- Hangs a height radar under the spray pump of a drone, looking straight down. Datum: centre of the radar's top face, x across, z up.
- Radar: 84 mm across, 95 g. Its two M3 screws come from below at y = ±12 and rise 5 mm above its face.
- Pump foot: underside at z = 47. Two M4 screws at x = ±36 already pass up through it and can hold the bracket too.
- Between them lies the pump's motor, 39 mm across, its axis along y at z = 26. It must not be touched.
- Splashed with pesticide and mud. 200 a year.

The radar has to hang below a motor that is in the way, so the bracket goes round it as a hat: a floor, two webs and two flanges. I laser it from 2 mm aluminium 5052-H32, which takes the 2 mm inside bends without cracking, and anodise it.

The webs stand 44 mm apart inside and clear the motor by 2.5 mm on each side. The floor's top is 4.5 mm under the motor, so the radar's screws end 1.5 mm short of it.

The flanges reach x = ±44 and share the pump's own M4 screws, which saves two fixings in the tank. The floor is too thin for a good M3 thread. Its two 4.2 mm holes take pressed-in nuts, so the radar can be changed from below. A width of 36 mm leaves 6 mm from each nut's centre to the edge.

The model, in build123d:

```python
"""Radar bracket. A hat of sheet round the pump's motor."""

from build123d import *

CLEAR = {3: 3.4, 4: 4.5, 5: 5.5, 6: 6.6}
CLINCH_HOLE = 4.2  # self-clinching nut M3
TANK_ZS = (150, 235, 312)
INSERT_FLANGE = 3
PUMP_FEET = [(x, y) for y in (-70, -14) for x in (-36, 36)]
PUMP_FOOT_T = 3
PUMP_TOP = TANK_ZS[0] - INSERT_FLANGE
BRACKET_T, BRACKET_R, BRACKET_W, BRACKET_X, BRACKET_WEB_X, BRACKET_Z, RADAR_SCREW_YS = 2, 2, 36, 44, 23, 97, (-12, 12)
BRACKET_H = PUMP_TOP - PUMP_FOOT_T - BRACKET_Z

with BuildPart() as bracket:
    with BuildSketch(Plane.XZ):
        with BuildLine():
            half = [(BRACKET_WEB_X, BRACKET_T / 2), (BRACKET_WEB_X, BRACKET_H - BRACKET_T / 2), (BRACKET_X, BRACKET_H - BRACKET_T / 2)]
            FilletPolyline(*[(-x, z) for x, z in half[::-1]], *half, radius=BRACKET_R + BRACKET_T / 2)
        trace(line_width=BRACKET_T)
    extrude(amount=BRACKET_W / 2, both=True)
    with Locations(*[(x, 0, BRACKET_H) for x, _ in PUMP_FEET[:2]]):
        Hole(CLEAR[4] / 2, BRACKET_T)
    with Locations(*[(0, y, BRACKET_T) for y in RADAR_SCREW_YS]):
        Hole(CLINCH_HOLE / 2, BRACKET_T)

result = bracket.part
```
